Design the bracket that carries an emergency stop button beside the backrest of a tow tractor. It is fixed to the inner side face of an upright 40 mm square steel tube. The button's box is 68 x 68 mm and faces outward, with its centre 36 mm behind the tube's rear edge, so that it just clears the tube. The box has four M4 screws, at 27 mm to front and rear of its centre and 20 mm above and below, and its lead comes out at the centre through a grommet for a 14 mm hole. People hit the button in a hurry: allow 1 kN inward at its centre. The truck works indoors, and 300 brackets are needed a year.

A flat plate does the whole job, so the bracket is laser cut from 6 mm S235, drilled and tapped, then welded to the tube and powder coated with it. It is 104 x 68 mm: as tall as the button's box, level with its rear edge, and long enough to lap the tube by 34 mm for the welds.

The blow bends the plate where it leaves the tube. That is 1,000 N × 36 mm over a section of 68 × 6² / 6 = 408 mm³, or 88 MPa, well under the steel's 235 MPa.

Four M4 threads are cut in the plate, so the box is screwed down from inside without loose nuts. The 14 mm hole at the centre takes the lead's grommet. The corners are rounded by 5 mm, because people pass close by. The plate is symmetrical about its long axis, so one piece serves both sides of the truck.

CAD program (OpenSCAD, mm):

```openscad
// Stop bracket, drawn lying flat. The origin is at the button's centre; x runs to the rear and y up.

$fn = 96;

SHEET = 6;
LEAD_WAY = 14;
STOP_FIX = [for (y = [27, -27], x = [20, -20]) [x, y]];

eps = 0.01;

// Holes right through the sheet, along z.
module holes(points, d) {
    for (p = points)
        translate([p[0], p[1], -eps])
            cylinder(d = d, h = SHEET + 2 * eps);
}

// A shape of straight lines, its corners rounded by r.
module outline(points, r) {
    offset(r = r)
        offset(delta = -r)
            polygon(points);
}

module plate() {
    difference() {
        linear_extrude(height = SHEET)
            outline([[-70, -34], [34, -34], [34, 34], [-70, 34]], 5);
        holes([for (p = STOP_FIX) [p[1], p[0]]], 4);
        holes([[0, 0]], LEAD_WAY);
    }
}

plate();
```
